A plasma torch's hose, 9 mm outside and 6 mm inside, carries air at up to 6 bar with a 6 mm² copper strand in it for 40 A at 30% duty. Its machine end needs an end piece that joins both to the cutter's outlet. Measured from the outlet's mouth, the seat is a 60° cone, 11 mm across at the mouth. An M16 x 1.5 union nut pushes the piece home with 1.1 kN; it clears 14.4 mm inside its thread and 11.2 mm behind its shoulder, which bears 3.5 mm from the mouth. A crimped ferrule, 11 mm outside and 9.4 mm in the bore, starts 7 mm from the mouth and covers 12 mm of hose. The air's way must equal a 3 mm bore. We build 4,000 a year.

The strand has to be soldered and the hose gripped, while air still gets past. I turn it in brass, which solders well and makes a good cone seat.

A 14 mm collar behind the cone takes the nut's push. The hose goes over a 6.5 mm tail, 12 mm long, with two grooves 0.35 mm deep that the crimped hose is pressed into. Ahead of it a 9.4 mm seat centres the ferrule.

Beyond the tail a 4.8 mm barrel reaches into the hose, and the strand is soldered into its end. The air comes through a 3.5 mm bore, 9.6 mm², and leaves before the solder by a 2.5 mm cross hole through both walls, 9.8 mm². It then flows between barrel and hose, where 10.2 mm² are open. A 3 mm bore has 7.1 mm², so no step is too tight.

The part in build123d (millimetres):

```python
"""Lead nipple. The machine's end of the air and power hose, with a 60 degree cone; z = 0 is the outlet's mouth."""

from math import radians, tan
from build123d import *

OUTLET_CONE_D = 11
NIPPLE_BORE = 3.5
NIPPLE_COLLAR = (1, 3.5)
NIPPLE_L = 10
FERRULE_D = 11
FERRULE_BORE = 9.4
FERRULE_SEAT = 3
HOSE_TAIL_D = 6.5
HOSE_TAIL_L = 12
TAIL_GROOVES, TAIL_GROOVE_W, TAIL_GROOVE_H = (3, 7), 1.5, 0.35
BARREL_D, BARREL_END, BARREL_VENT, BARREL_VENT_Z = 4.8, 23, 2.5, 14.5
X, Y, Z = Vector(1, 0, 0), Vector(0, 1, 0), Vector(0, 0, 1)
CUT = Mode.SUBTRACT
STANDING = (Align.CENTER, Align.CENTER, Align.MIN)


def outline(points, plane=Plane.XY):
    """A closed outline; a corner (u, v, r) is rounded to r."""
    with BuildSketch(plane) as sketch:
        Polygon(*[p[:2] for p in points], align=None)
        for u, v, r in (p for p in points if len(p) == 3):
            fillet(sketch.vertices().sort_by_distance((u, v, 0))[0], r)
    return sketch.sketch


def oblong(u0, u1, v0, v1, r=0):
    """The corners of a rectangle, rounded to r."""
    return [(u, v, r) if r else (u, v) for u, v in ((u0, v0), (u1, v0), (u1, v1), (u0, v1))]


def turned(points, mode=Mode.ADD):
    """Revolves a half section of (radius, z) about z."""
    revolve(outline(points, Plane.XZ), Axis.Z, mode=mode)


def at(point, way=Z, across=None):
    """The place whose z runs along way, and whose x along across."""
    way = Vector(way).normalized()
    return Plane(origin=Vector(point), x_dir=across or (Y if abs(way.X) > 0.999 else X - way * way.X), z_dir=way).location


def rod(d, start, length, way=Z, mode=Mode.ADD, draft=0):
    """A round boss or pin from start (a point, or a height on the axis) along way."""
    with Locations(at((0, 0, start) if isinstance(start, (int, float)) else start, way)):
        if draft:
            Cone(d / 2, d / 2 - length * tan(radians(draft)), length, align=STANDING, mode=mode)
        else:
            Cylinder(d / 2, length, align=STANDING, mode=mode)


def drill(d, start, depth, way=Z, draft=0):
    rod(d, start, depth, way, CUT, draft)


def hose_tail(shoulder):
    """A nipple's seat for the ferrule, and the grooved tail that the hose is pushed on up to the shoulder.

    The hose's copper strand is soldered in the barrel at the tip; the air leaves by the cross hole and flows round the strand.
    """
    r, seat, tip, mouth = HOSE_TAIL_D / 2, shoulder - FERRULE_SEAT, shoulder + HOSE_TAIL_L, shoulder + BARREL_END
    turned([(0, seat), (FERRULE_BORE / 2, seat), (FERRULE_BORE / 2, shoulder), (r, shoulder), (r, tip - 1.5), (BARREL_D / 2, tip), (BARREL_D / 2, mouth), (0, mouth)])
    for z in TAIL_GROOVES:
        turned(oblong(r - TAIL_GROOVE_H, r + 1, shoulder + z, shoulder + z + TAIL_GROOVE_W), CUT)
    drill(BARREL_VENT, (0, -r, shoulder + BARREL_VENT_Z), HOSE_TAIL_D, Y)


r, tip, (front, back) = OUTLET_CONE_D / 2, -2 / tan(radians(30)), NIPPLE_COLLAR
with BuildPart() as part:
    turned([(0, tip), (r - 2, tip), (r, 0), (r, front), (7, front), (7, back), (0, back)])
    rod(FERRULE_D, back, NIPPLE_L - FERRULE_SEAT - back)
    hose_tail(NIPPLE_L)
    drill(NIPPLE_BORE, tip, NIPPLE_L + BARREL_END - tip)

result = part.part
```
